- Layers of a servo motor's rotor core, which carries the magnets and their flux.
- Shaft: 30 mm, with one key 8 mm wide whose top is 18 mm from the axis.
- Magnets: six rows, 28 mm wide with parallel sides, glued on at radius 31.54.
- The core is 96 mm long, in four packs of 24 mm. Each pack is turned 2.5 degrees against the last to cancel cogging, yet all sit on the same straight key.
- Each pack must hold together for handling before it is pressed on; a different sheet ends each pack.
- The rotor turns in step with the field, at 3000 rpm. Low inertia and good balance matter.
- 920,000 a year, 92 to a motor.

One die has to serve all four packs. The sheet therefore has four keyways, near 0, 180, 240 and 300 degrees, each shifted by its pack's share of the stagger: 3.75 or 1.25 degrees to either side. Poles repeat every 60 degrees, so a pack can go on by any of them. Over the four packs the empty keyways largely balance one another.

The flux in the rotor is nearly steady, so 1 mm DC01 is thin enough, and it stamps well.

The outline is 63 mm across. Six ribs of 1.6 mm radius stand between the magnet rows and place them. Six 9 mm holes on a 46 mm circle lie under the poles' centres, where the flux parts to both sides; they cut inertia where the steel is least needed.

Three half-sheared pegs, 3.02 mm across and 0.5 mm high, press into the next sheet's 3.00 mm pits and hold the pack together.

CAD program (FreeCAD, mm):

```python
"""Rotor sheet. Its half-sheared pegs are pressed into the pits of the next sheet."""

import math
import FreeCAD as App
import Part
from FreeCAD import Vector

POLES = 6
ROTOR_SHEET_T, ROTOR_D, CORE_BORE = 1, 63, 30
LIGHT_D, LIGHT_CIRCLE, RIB_R = 9, 46, 1.6
INTERLOCK_D, INTERLOCK_FIT, INTERLOCK_H, INTERLOCK_CIRCLE, INTERLOCKS, INTERLOCK_START = 3, 0.02, 0.5, 52, 3, 90
PACKS, STAGGER = 4, 2.5                  # each pack is turned a quarter of the stator's slot pitch, 10 degrees, against the last
PACK_STEPS, KEYWAY_PLAY = (0, 180, 240, 300), 0.1
CORE_KEY = (8, 7, 90, 4)


def polar(radius, degrees):
    return radius * math.cos(math.radians(degrees)), radius * math.sin(math.radians(degrees))


def circles(places, d, z, height):
    return [Part.makeCylinder(d / 2, height, Vector(x, y, z)) for x, y in places]


def around(circle, count, start=0):
    return [polar(circle / 2, start + k * 360 / count) for k in range(count)]


def keyway(key, diameter, height, play=0.02):
    width = key[0] + play
    reach = diameter / 2 - key[3] + key[1] + 0.3
    slot = Part.makeBox(width, reach, height, Vector(-width / 2, 0, 0))
    corners = [e for e in slot.Edges
               if abs(e.CenterOfMass.y - reach) < 1e-4 and abs(e.CenterOfMass.z - height / 2) < 1e-4]
    return slot.makeFillet(0.4, corners)


def pack_turn(pack):
    return (pack - (PACKS - 1) / 2) * STAGGER


def interlocks():
    return around(INTERLOCK_CIRCLE, INTERLOCKS, INTERLOCK_START)


def rotor_blank():
    """What all sheets of the rotor share. The keyways set the stagger, and tie the poles to the shaft's key."""
    blank = Part.makeCylinder(ROTOR_D / 2, ROTOR_SHEET_T)
    ribs = circles(around(ROTOR_D, POLES, 180 / POLES), 2 * RIB_R, 0, ROTOR_SHEET_T)      # ribs that place the magnets
    blank = blank.fuse(ribs).removeSplitter()
    blank = blank.cut(Part.makeCylinder(CORE_BORE / 2, ROTOR_SHEET_T))
    for pack, step in enumerate(PACK_STEPS):
        slot = keyway(CORE_KEY, CORE_BORE, ROTOR_SHEET_T, KEYWAY_PLAY)
        blank = blank.cut(slot.rotated(Vector(0, 0, 0), Vector(0, 0, 1), -step - pack_turn(pack)))
    lights = circles(around(LIGHT_CIRCLE, POLES), LIGHT_D, 0, ROTOR_SHEET_T)              # under the poles, where the flux parts
    return blank.cut(lights).removeSplitter()


sheet = rotor_blank()
sheet = sheet.fuse(circles(interlocks(), INTERLOCK_D + INTERLOCK_FIT, ROTOR_SHEET_T, INTERLOCK_H))
sheet = sheet.cut(circles(interlocks(), INTERLOCK_D, 0, INTERLOCK_H))

result = sheet.removeSplitter()
Part.show(result)
```
